The frame of a robot hand: it carries four finger units on the wrist deck. 200 a year, indoors.

x runs to the thumb, y to the back, z up; the deck is z 5.

- Finger units, backs at y 5, knuckles at (x, z, tilt) 26, 90.5, 2°; 5, 95, 0.5°; −15, 93, −0.5°; −34.5, 87, −2.5°. Below each knuckle: M2 threads at ±2.2, 10 down and ±5.2, 18 down; 2 mm dowels at ±5, 21.5 down. Between the middle two, 5 mm is free above z 15.5, forward to y −11.5.
- Deck: M3 screws at (±14, 7.8) and (±9.9, 12.6), dowel at (9.5, 7.4).
- Controller, face at y 10.5: M2 at x, z −32.3, 53; 27.1, 53; −23.5, 70.8; 15, 70.8. Its plug reaches forward at −2, 43.4.
- Back cover: M2 at ±14, 17.5; 2.2 mm screws at −24.5, 79 and 15.4, 82.
- Cover stay: M2 at −23.35, z 36.3 and 41.7.
- Cable clamp: M2 at ±4.7, 14.5.
- Leads: the supply's rises between the feet from a 14 mm well in the deck at (0, 11.5). Those of the middle finger, the thumb and its sensor pass from front to back near x 2, z 22.

Load: 8 N back on each fingertip near z 167, or a 50 N knock at z 188.

Four fingertips at 8 N bend the frame with about 5 N m at the deck, and a knock on one with 9 N m. A flat plate behind the units is the natural shape, but the controller's plug and the leads need windows just where the moment is high. At z 30 only 21.8 mm of the 5 mm spine is left.

So I use the free gap between the middle two units for a keel, 4 mm wide and 15 mm deep. Beside the windows it still stands 14.3 mm deep and is about four times as stiff as the plate that is left. Away from the spine the plate is 3 mm.

The feet are 12 mm deep, so the M3 screws stand in two rows. Tipping about the back edge puts some 230 N on each front screw, or 400 N in a knock, which M3 bears. Bosses 2.5 mm high carry the controller 0.5 mm clear of the screw heads.

It is milled from 6061 plate. The finger units locate on reamed dowel holes, so a replacement lands in the same place.

CAD program (FreeCAD, mm):

```python
"""Chassis."""

import math

import FreeCAD as App
import Part
from FreeCAD import Vector

PIN_D = 2
TIGHT = -0.02
FREE = 0.02
CLEAR = {1.6: 1.8, 2: 2.4, 2.2: 2.5, 3: 3.4, 4: 4.5, 5: 5.5}
PITCH = {1.6: 0.35, 2: 0.4, 3: 0.5, 4: 0.7}
TAPPING_D = 2.2
DOWEL_SEAT = 2.5  # locating dowels are pressed in so far, and stand out as far
DECK_Z = 5
CHASSIS_DOWEL = (9.5, 7.4)
WRIST_THREAD_L = 7
KNUCKLE_Y = -3
FINGERS = {  # knuckle x and z, fan angle, proximal segment, distal segment
    "index": (26, 90.5, 2, "short", "long"),
    "middle": (5, 95, 0.5, "long", "long"),
    "ring": (-15, 93, -0.5, "long", "medium"),
    "little": (-34.5, 87, -2.5, "short", "short"),
}
BRACKET_BACK = -8
BRACKET_SCREWS, HOUSING_SCREWS = [(-2.2, -10), (2.2, -10)], [(-5.2, -18), (5.2, -18)]  # x, v
HOUSING_DOWELS = [(-5, -21.5), (5, -21.5)]
SWING_Y = -15
POST_W = 6
PALM_SCREWS = [(-33, -12.8, 39), (-2.6, SWING_Y - POST_W / 2, 7.4)]  # where each boss of the palm cover seats
TOP_SCREWS, BACK_SCREWS = [(-24.5, 79), (15.4, 82)], [(-14, 17.5), (14, 17.5)]  # x, z
CHASSIS_Y = KNUCKLE_Y - BRACKET_BACK
PLATE_T, SPINE_T, BOSS_T, FOOT_T, FOOT_TOP, FOOT_X = 3, 5, 5.5, 12, 23.5, 7.2
SPINE_X, SPINE_TOP = (-18, 20), 62
KEEL_X, KEEL_W, KEEL_H, KEEL_Z = -5, 4, 15, (16.5, 84)  # a rib between the ring and the middle drive carries the fingers' moment down to the feet
CHASSIS_SCREWS = [(side * x, y) for x, y in ((14, 7.8), (9.9, 12.6)) for side in (-1, 1)]
CHASSIS_OUTLINE = [(SPINE_X[0], DECK_Z, 0), (-FOOT_X, DECK_Z, 0), (-FOOT_X, 11, 3.1), (FOOT_X, 11, 3.1), (FOOT_X, DECK_Z, 0), (SPINE_X[1], DECK_Z, 0), (SPINE_X[1], 36, 5), (30, 42, 3), (33.4, 66, 3), (33.4, 83.4, 2),
                   (19, 85.5, 4), (11, 88, 3), (-2, 88, 3), (-21, 86, 3), (-29, 80.5, 4), (-41, 80, 2), (-41, 62, 3), (-36, 42, 3), (-26.5, 32, 3), (SPINE_X[0], 32, 3.1)]
CHASSIS_WINDOWS = [(2.2, 27, 10, 18, 3.1), (-0.9, 37.5, 16.2, 21, 3.1), (6.5, 57, 15, 11, 3.1)]  # for the leads, for the supply plug, and for weight: x, z, width, height, corner
WINDOW_PAST = 0.7  # the windows go so far into the keel, which clears the supply socket
CLAMP_AT = (0, 14.5)
CLAMP_PITCH = 9.4
CLAMP_SCREWS = [(CLAMP_AT[0] + side * CLAMP_PITCH / 2, CLAMP_AT[1]) for side in (-1, 1)]
BOARD_SCREWS = [(-32.3, 53), (27.1, 53), (-23.5, 70.8), (15, 70.8)]
BOARD_BOSS_D = 4.5
STAY_X = -23.35
STAY_PITCH = 5.4
STAY_SCREWS = [(STAY_X, PALM_SCREWS[0][2] + side * STAY_PITCH / 2) for side in (-1, 1)]


def facing(origin, way):
    """A place whose z points that way."""
    return App.Placement(Vector(*origin), App.Rotation(Vector(0, 0, 1), Vector(*way)))


KNUCKLE = {name: App.Placement(Vector(x, KNUCKLE_Y, z), App.Rotation(Vector(0, 1, 0), fan)) for name, (x, z, fan, _, _) in FINGERS.items()}


def from_back(points, y):
    return [facing((x, y, z), (0, 1, 0)) for x, z in points]


def from_below(*points):
    return [facing((x, y, DECK_Z), (0, 0, -1)) for x, y in points]


def on_chassis(points):
    """(x, z) of these places (x, v) of every finger."""
    return [(at.x, at.z) for at in (place.multVec(Vector(x, 0, v)) for place in KNUCKLE.values() for x, v in points)]


FRAME_SCREWS, FRAME_DOWELS = on_chassis(BRACKET_SCREWS + HOUSING_SCREWS) + STAY_SCREWS, on_chassis(HOUSING_DOWELS)


def rounded(corners, y):
    """A face at y through corners (x, z, radius)."""
    points = [Vector(x, y, z) for x, z, _ in corners]
    bends = []  # the points where each corner starts, is halfway and ends
    for i, (_, _, radius) in enumerate(corners):
        corner = points[i]
        if not radius:
            bends.append((corner, corner, corner))
            continue
        before = (points[i - 1] - corner).normalize()
        after = (points[(i + 1) % len(points)] - corner).normalize()
        half = before.getAngle(after) / 2
        reach = radius / math.tan(half)
        middle = corner + (before + after).normalize() * (radius / math.sin(half) - radius)
        bends.append((corner + before * reach, middle, corner + after * reach))
    edges = []
    for i, (start, middle, end) in enumerate(bends):
        edges.append(Part.LineSegment(bends[i - 1][2], start).toShape())
        if corners[i][2]:
            edges.append(Part.Arc(start, middle, end).toShape())
    return Part.Face(Part.Wire(edges))


def rounded_rectangle(x, z, width, height, corner, y):
    """A face at y, centred on (x, z)."""
    w, h = width / 2, height / 2
    return rounded([(x - w, z - h, corner), (x + w, z - h, corner), (x + w, z + h, corner), (x - w, z + h, corner)], y)


def turned(profile):
    """A solid of revolution about z through (diameter, z)."""
    points = [Vector(d / 2, 0, z) for d, z in profile]
    face = Part.Face(Part.makePolygon(points + points[:1]))
    return face.revolve(Vector(0, 0, 0), Vector(0, 0, 1), 360)


def tapped(d, depth):
    """A blind tapped hole down from z = 0, with its drill's run-out and point."""
    core, drilled = d - PITCH[d], depth + 2 * PITCH[d]
    return turned([(0, 0), (d, 0), (d, -depth), (core, -depth), (core, -drilled), (0, -drilled - 0.3 * core)])


def dowel_seat(depth, fit=TIGHT):
    """A blind reamed hole down from z = 0, with its drill's run-out and point."""
    core, drilled = PIN_D - 0.2, depth + 0.7
    return turned([(0, 0), (PIN_D + fit, 0), (PIN_D + fit, -depth), (core, -depth), (core, -drilled), (0, -drilled - 0.3 * core)])


def placed(shape, places):
    return [shape.transformed(place.toMatrix()) for place in places]


def through(points, d):
    """Holes right through along y at (x, z)."""
    return [Part.makeCylinder(d / 2, 100, Vector(x, -50, z), Vector(0, 1, 0)) for x, z in points]


# the chassis' face is at CHASSIS_Y; it is drawn out backward
chassis = rounded(CHASSIS_OUTLINE, CHASSIS_Y).extrude(Vector(0, FOOT_T, 0))

# all but the feet
y = CHASSIS_Y + SPINE_T
chassis = chassis.cut([
    Part.makeBox(2 * FOOT_X, FOOT_T, 100, Vector(-FOOT_X, y, -50)),
    Part.makeBox(100, FOOT_T, 100, Vector(-50, y, FOOT_TOP)),
]).removeSplitter()

# all but the spine
y = CHASSIS_Y + PLATE_T
spine = rounded_rectangle(sum(SPINE_X) / 2, 0, SPINE_X[1] - SPINE_X[0], 2 * SPINE_TOP, 4, y).extrude(Vector(0, FOOT_T, 0))
around = Part.makeBox(100, FOOT_T, 200, Vector(-50, y, -100)).cut(spine)
chassis = chassis.cut(around).removeSplitter()

keel = rounded_rectangle(KEEL_X, sum(KEEL_Z) / 2, KEEL_W, KEEL_Z[1] - KEEL_Z[0], 1, CHASSIS_Y).extrude(Vector(0, -KEEL_H, 0))
chassis = chassis.fuse(keel).removeSplitter()

windows = [rounded_rectangle(*window, CHASSIS_Y - WINDOW_PAST).extrude(Vector(0, FOOT_T, 0)) for window in CHASSIS_WINDOWS]
for window in windows:
    chassis = chassis.cut(window)
chassis = chassis.removeSplitter()

bosses = [Part.makeCylinder(BOARD_BOSS_D / 2, BOSS_T, Vector(x, CHASSIS_Y, z), Vector(0, 1, 0)) for x, z in BOARD_SCREWS]
chassis = chassis.fuse(bosses).removeSplitter()

holes = through(BOARD_SCREWS + CLAMP_SCREWS, 2)
holes += placed(tapped(2, 5), from_back(BACK_SCREWS, CHASSIS_Y + FOOT_T))
holes += through(FRAME_SCREWS, CLEAR[2])
holes += through(TOP_SCREWS, CLEAR[TAPPING_D])
holes += through(FRAME_DOWELS, PIN_D + FREE)
holes += placed(dowel_seat(DOWEL_SEAT), from_below(CHASSIS_DOWEL))
holes += placed(tapped(3, WRIST_THREAD_L), from_below(*CHASSIS_SCREWS))
chassis = chassis.cut(holes).removeSplitter()

result = chassis
Part.show(result)
```
